Needed: the right half of a gold badge for the grille of a toy truck. The cab splits along its middle plane during play, and the badge must split with it. Here d is the distance from that plane, and z the height above the floor.

- It is glued to the grille's flat front, which is 11.5 mm wide at z 30 and 17 mm wide at z 50, measured from the middle plane.
- The grille is of ABS, 1.8 mm thick, with holes of 2.7 mm at (d 3.6, z 49.5) and (d 2.6, z 39).
- The two halves must never touch: keep 0.15 mm from the middle plane.
- The badge should read as a shield with a sunk centre.
- Fingernails will pick at it, and the toy is dropped from 850 mm.
- Yearly number: 50,000.

A badge this small should offer little edge to a fingernail, so it is only 1.5 mm thick. Its edges slope 3 degrees to free it from the mould. That draws them in by only 0.08 mm, so a nail can still catch on them, and the glue must cover the whole back, about 146 mm², to hold the badge.

It is moulded in gold ABS, which needs no paint and bonds to the grille with solvent. Its outline is half a shield, 21 mm high and 10.5 mm from the middle plane at its widest, so it lies wholly on the flat. The straight edge starts at d 0.15.

Two 2.5 mm pegs locate it while the glue dries. They have 0.1 mm of play all round in their holes, so the badge can still turn a little: the lower corner of its straight edge could move 0.1 + 7 × 0.2 / 10.5 = 0.23 mm inward, past the middle plane. It must therefore be pushed away from that plane, with both pegs against their holes, until the glue holds; the straight edge then stands at d 0.25. They end flush with the back of the 1.8 mm grille. The centre field and the short lines are sunk 0.4 mm, which leaves 1.1 mm of plastic beneath them.

CAD program (CadQuery, mm):

```python
"""Shield right."""

import cadquery as cq

SHELL = 1.8  # the grille's thickness
SEAM = 0.15  # half the gap between the badge's two halves
LINE_W, LINE_DEPTH = 0.6, 0.4  # panel lines
LEAD_IN = 0.3
GRILLE_X = 0
PEG_D = 2.5
SHIELD = [(SEAM, 32), (4, 32), (10.5, 46), (6.5, 53), (SEAM, 53)]
SHIELD_FIELD = [(-1, 35), (2.5, 35), (7.3, 45.5), (5.5, 49), (3, 46), (-1, 46)]
SHIELD_LINES = [[(5.2, 38.6), (8, 38.6)], [(6, 40.4), (9, 40.4)], [(0, 47.3), (2.5, 47.3), (3.7, 49)]]
SHIELD_H, SHIELD_PEGS = 1.5, [(3.6, 49.5), (2.6, 39)]
Z = cq.Vector(0, 0, 1)


def stroke(line, width=LINE_W):
    """The outline of a line of that width."""
    points = [cq.Vector(*p) for p in line]
    normals = [Z.cross(b - a).normalized() for a, b in zip(points, points[1:])]
    mitres = [
        (a + b) * (width / 2 / (1 + a.dot(b)))
        for a, b in zip(normals[:1] + normals, normals + normals[-1:])
    ]
    rim = [p + m for p, m in zip(points, mitres)] + [p - m for p, m in zip(points[::-1], mitres[::-1])]
    return [(p.x, p.y) for p in rim]


shield = (
    cq.Workplane("YZ", origin=(GRILLE_X, 0, 0))
    .polyline(SHIELD)
    .close()
    .extrude(-SHIELD_H, taper=3)
)

for outline in [SHIELD_FIELD, *map(stroke, SHIELD_LINES)]:
    shield = shield.cut(
        cq.Workplane("YZ", origin=(GRILLE_X - SHIELD_H, 0, 0))
        .polyline(outline)
        .close()
        .extrude(LINE_DEPTH)
    )

# pegs with a lead-in at their tips
pegs = (
    cq.Workplane("YZ", origin=(GRILLE_X, 0, 0))
    .pushPoints(SHIELD_PEGS)
    .circle(PEG_D / 2)
    .extrude(SHELL)
    .faces(">X")
    .edges()
    .chamfer(LEAD_IN)
)

result = shield.union(pegs)
```
